Wanted: the fixed axle for an intermediate gear in a robot's wrist. Heights count from the floor of the gear pocket, which is 19 mm thick with a 24 H7 bore through it.

The gear, 46 mm across, spans heights 10 to 29 and runs on two 6001 bearings (bore 12 mm) with a 3 mm spacer between them. An M5 screw with a washer clamps their inner rings from above. It meshes with a gear on either side, centres 43 mm away, over heights 10 to 24. At the joint's peak the two meshes together push the axle with 2,090 N, square to the line of centres and in either direction.

The pocket is 54 mm wide. Along the line of centres, neighbouring flanges 8 mm high leave 17.5 mm free on each side of the axle. The pocket is full of grease. One per robot, 1,500 a year.

The load acts 17 above the floor and reverses, so the axle needs a deep root as well as a flange. Its foot, 24 across, is pressed 0.03 tight through the full 19 of the floor. A flange 4 thick takes two M5 screws.

Those screws stand 20 to either side, in line with the load, where they resist its tipping best. They lie under the gear: heads 5 high on the 4 flange end at 9, 1 below the teeth. The flange is turned to 51 to enter the 54 pocket and milled to 32 wide, 1.5 clear of each neighbour.

Above it a 17 mm shoulder lifts the bearings to 10. The journal is ground to 11.99 for a push fit and ends at 28.5, so the end washer clamps the rings and not the axle. At its root the stress is 2,090 × 7 / (π × 12³ / 32) = 86 MPa, modest for C45.

The model, in build123d:

```python
"""Idler bush. The idler's axle: its foot is pressed through the cheek's floor, and its two screws stand in line with the teeth's load."""

import math
from collections import namedtuple
from build123d import *

LEAD = 0.8
PRESS = 0.03
JOURNAL = 0.01
DRILL_POINT = 140
PITCH = {4: 0.7, 5: 0.8, 6: 1, 8: 1.25, 10: 1.5, 12: 1.75, 16: 2, 20: 2.5}
CLEAR = {4: 4.5, 5: 5.5, 6: 6.6, 8: 9, 10: 11, 12: 13.5, 16: 17.5, 20: 22}
BEARING = {"6001": (12, 28, 8), "6902": (15, 28, 7), "6805": (25, 37, 7), "6808": (40, 52, 7), "6206": (30, 62, 16), "6010": (50, 80, 16), "6819": (95, 120, 13)}
HEAD_Y = 46
FORK_GAP = 3
CHEEK_FLOOR = 68
CHEEK_POCKET_W = 54
CARTRIDGE_W = 51
CARTRIDGE_T = 8
IDLER_SPIGOT = 24
BUSH_W, BUSH_T, BUSH_SCREW = 32, 4, 20  # the idler bush's flange lies between those of the cartridges
COLLAR_D = 17
BACKLASH = {"J1": 0.1, "wrist": 0.06, "cheek": 0.04, "bevel": 0.03}
CHEEK_TEETH = (22, 21)
Spur = namedtuple("Spur", "teeth start end length hub bore key backlash journal seat", defaults=(None, None))
CHEEK_GEAR = Spur(CHEEK_TEETH[0], 2, 16, 16, 20, 12 - JOURNAL, 4, BACKLASH["cheek"])
IDLER_GEAR = Spur(CHEEK_TEETH[1], 0, 19, 19, 0, 25, 0, BACKLASH["cheek"], seat="6001")
Drilling = namedtuple("Drilling", "face at d depth thread tap pitch seat ream sink", defaults=(0, 0, 0, None, False, 0))
Boring = namedtuple("Boring", "face at d depth fit", defaults=(True,))
WAYS = {"+X": (1, 0, 0), "-X": (-1, 0, 0), "+Y": (0, 1, 0), "-Y": (0, -1, 0), "+Z": (0, 0, 1), "-Z": (0, 0, -1)}


def side(way, x=0, y=0, z=0):
    """The plane through a point that looks the given way."""
    return Plane((x, y, z), x_dir=(0, 1, 0) if way[1] == "X" else (1, 0, 0), z_dir=WAYS[way])


def tapped(face, at, size, deep, through=False):
    """Tapped holes; deep is the thread's length, or the wall's if they go through."""
    pitch = PITCH[size]
    tap = deep + 2.5 * pitch * through
    return Drilling(face, at, round(size - pitch + 0.01, 1), tap + (0 if through else 2.5 * pitch), size, tap, pitch)


def cleared(face, at, size, wall, seat=None):
    """Clearance holes; seat is a counterbore's diameter and depth."""
    return Drilling(face, at, CLEAR[size], wall + 1, seat=seat)


def turned(outline, plane=Plane.XY):
    """A body of revolution about the plane's normal, from corners (radius, height) or (radius, height, fillet)."""
    with BuildPart() as part:
        revolve(Plane(plane.origin, plane.x_dir, -plane.y_dir) * rounded(outline), Axis(plane.origin, plane.z_dir))
    return part.part


def rounded(outline):
    """A polygon from corners (x, y) or (x, y, fillet)."""
    points = [p[:2] for k, p in enumerate(outline) if p[:2] != outline[k - 1][:2]]
    turn = sum(a[0] * b[1] - a[1] * b[0] for a, b in zip(points, points[1:] + points[:1]))
    with BuildSketch() as sketch:
        Polygon(*(points if turn > 0 else points[::-1]), align=None)
        for x, y, radius in (p for p in outline if len(p) == 3):
            fillet(sketch.vertices().sort_by_distance((x, y, 0))[0], radius)
    return sketch.sketch


def cutters(cuts):
    """What the listed bores and holes take away."""
    bodies = []
    for cut in cuts:
        r = cut.d / 2
        if isinstance(cut, Boring):
            outline = [(0, 0), *([(r + LEAD, 0), (r, -LEAD)] if cut.fit else [(r, 0)]), (r, -cut.depth), (0, -cut.depth)]
        else:
            mouth = [(0, 0), (r, 0)]
            if cut.thread:
                mouth = [(0, 0), (cut.thread / 2, 0), (cut.thread / 2, -cut.tap), (r, -cut.tap)]
            if cut.seat:
                mouth = [(0, 0), (cut.seat[0] / 2, 0), (cut.seat[0] / 2, -cut.seat[1]), (r, -cut.seat[1])]
            if cut.sink:
                mouth[1:2] = [(cut.sink / 2, 0), (mouth[1][0], mouth[1][0] - cut.sink / 2)]
            outline = [*mouth, (r, -cut.depth), (0, -cut.depth - r / math.tan(math.radians(DRILL_POINT / 2)))]
        body = turned(outline)
        bodies += [cut.face.location * Pos(*at) * body for at in cut.at]
    return bodies


def machine(*cuts):
    """Takes bores and holes out of the part that is being built."""
    add(cutters(cuts), mode=Mode.SUBTRACT)


CENTRE = [(0, 0)]
FORK_Y = HEAD_Y + FORK_GAP
BUSH_SCREWS = [(0, -BUSH_SCREW), (0, BUSH_SCREW)]
BUSH_H, BUSH_R, BUSH_FOOT, BUSH_DEPTH = CARTRIDGE_T + CHEEK_GEAR.start, (BEARING["6001"][0] - JOURNAL) / 2, (IDLER_SPIGOT + PRESS) / 2, CHEEK_FLOOR - FORK_Y
BUSH_TOP = BUSH_H + IDLER_GEAR.length - 0.5
BUSH_OUTSIDE = [(BUSH_FOOT - 0.4, -BUSH_DEPTH), (BUSH_FOOT, LEAD - BUSH_DEPTH), (BUSH_FOOT, 0), (CARTRIDGE_W / 2, 0), (CARTRIDGE_W / 2, BUSH_T), (COLLAR_D / 2, BUSH_T), (COLLAR_D / 2, BUSH_H),
                (BUSH_R, BUSH_H), (BUSH_R, BUSH_TOP - 0.4), (BUSH_R - 0.4, BUSH_TOP)]
BUSH_THREAD, BUSH_HOLES = tapped(side("+Z", z=BUSH_TOP), CENTRE, 5, 12), cleared(side("+Z", z=BUSH_T), BUSH_SCREWS, 5, BUSH_T)

with BuildPart() as part:
    add(turned([(0, -BUSH_DEPTH), *BUSH_OUTSIDE, (0, BUSH_TOP)]))
    Box(BUSH_W, CHEEK_POCKET_W, 2 * BUSH_TOP, mode=Mode.INTERSECT)
    machine(BUSH_THREAD, BUSH_HOLES)

result = part.part
```
